Pump, valve, circuit board and batteries of a vacuum lifter sit on one carrier, so that the pump can be fitted on the bench. Datum: centre of the flat base it lies on.
- Free space: 269 x 78 mm.
- M4 screws into the base at (-126, ±28), (0, -20), (0, 12), (55, ±14), (129, ±14).
- Pump: rubber well nuts for 8 mm holes at (-111.3, -23.2), (-111.3, 12.8), (-59.8, -30), (-59.8, 12.8). They reach 8 mm below the sheet; under each, the base has a well 12 mm wide and 11 mm deep.
- M3 self-clinching standoffs for 4.2 mm holes at (-4, -30), (46, -30), (-4, 20), (46, 20), (22.5, 0), (22.5, 8).
- It is lowered over air fittings already in the base: an elbow at (20, 31.2), 12 mm hexagon, reaching 16 mm toward -x; an elbow at (35, -30), 7 mm hexagon, reaching 14 mm toward +y; a nipple at (-13, 14), 7 mm hexagon.
- Contents 0.7 kg. 300 a year.

The base supports the carrier all over, save at the four small wells, so it needs no stiffness of its own. Flat 1.5 mm sheet will do, without a single fold. 5052-H32 is soft enough for the self-clinching standoffs to bite, and the laser cuts every hole in one go, so their places agree with each other.

At 266 x 73 mm it clears its space by 1.5 mm at the ends and 2.5 mm at the sides.

The air fittings shape the rest. Both elbows reach sideways, so a round hole would not pass over them. Each gets a slot with 1.5 mm of room beside the hexagon's flats and beyond the barb's tip, open to the nearer long edge. The straight nipple needs only a 10 mm hole. The carrier can thus come out upward with the fittings still tight in the base. Corners are rounded to 1.5 mm, in the slots too.

The battery screws pass through 4.5 mm holes into the base and help to hold the carrier down.

CAD program (CadQuery, mm):

```python
"""Tray. It goes down over the three air fittings."""

import cadquery as cq

CLEAR = {3: 3.4, 4: 4.5, 5: 5.8, 8: 8.5, 10: 10.8, 12: 12.5, 24: 24.5}  # laser-cut clearance holes, by thread size
STANDOFF_D = 4.2  # self-clinching standoffs M3, flush under the tray
SHEET_T = 1.5
TRAY_L, TRAY_W, TRAY_R, FITTING_ROOM = 266, 73, 1.5, 1.5
TRAY_SCREWS = [(-126, -28), (-126, 28), (0, -20), (0, 12)]
MOUNT_HOLE = 8
PUMP_X = -106
PUMP_Y = -9.5
PUMP_FEET = [(-5.3, -13.7), (-5.3, 22.3), (46.2, -20.5), (46.2, 22.3)]
BARB_Y = 40.7
AIR_Y = PUMP_Y + BARB_Y
PORT_X = 20
HOSE_L = 20
BARB_L = 9
PORT_AF = 12
PORT_REACH = 7
TAPPING_AF = 7
TAPPING_REACH = 5
VENT_X = 35
VALVE_Y = -3
VALVE_BODY = 14
VALVE_FOOT = 16
VALVE_SCREWS = [(VENT_X - VALVE_FOOT + 3.5, VALVE_Y + VALVE_BODY / 2 + side * 4) for side in (-1, 1)]
VENT_AT = (VENT_X, VALVE_Y - HOSE_L - 2 - TAPPING_REACH)
SENSE_AT = (-13, 14)
PACK_X = 92
STRAP_Y = 14
STRAP_SCREW = 37
STRAP_SCREWS = [(PACK_X + a * STRAP_SCREW, b * STRAP_Y) for a in (-1, 1) for b in (-1, 1)]
BOARD_X = 21
BOARD_Y = 7
BOARD_HOLES = [(x, y) for x in (-25, 25) for y in (-37, 13)]


def pump_feet():
    return [(PUMP_X + x, PUMP_Y + y) for x, y in PUMP_FEET]


def standoffs():
    return [(BOARD_X + x, BOARD_Y + y) for x, y in BOARD_HOLES]


port_notch = PORT_AF / 2 + PORT_REACH + BARB_L + 2 * FITTING_ROOM
vent_notch = TAPPING_AF + 2 * FITTING_ROOM

tray = (
    cq.Workplane("XY")
    .rect(TRAY_L, TRAY_W)
    .extrude(SHEET_T)
    .moveTo(PORT_X + PORT_AF / 2 + FITTING_ROOM - port_notch, AIR_Y - PORT_AF / 2 - FITTING_ROOM)
    .rect(port_notch, TRAY_W, centered=False)
    .cutThruAll()
    .moveTo(VENT_X, VENT_AT[1] + TAPPING_REACH + BARB_L + FITTING_ROOM - TRAY_W)
    .rect(vent_notch, TRAY_W, centered=(True, False))
    .cutThruAll()
    .edges("|Z")
    .fillet(TRAY_R)
)

for places, d in (
    (pump_feet(), MOUNT_HOLE),
    (TRAY_SCREWS + STRAP_SCREWS, CLEAR[4]),
    (standoffs() + VALVE_SCREWS, STANDOFF_D),
    ([SENSE_AT], TAPPING_AF + 2 * FITTING_ROOM),
):
    tray = tray.pushPoints(places).circle(d / 2).cutThruAll()

result = tray
```
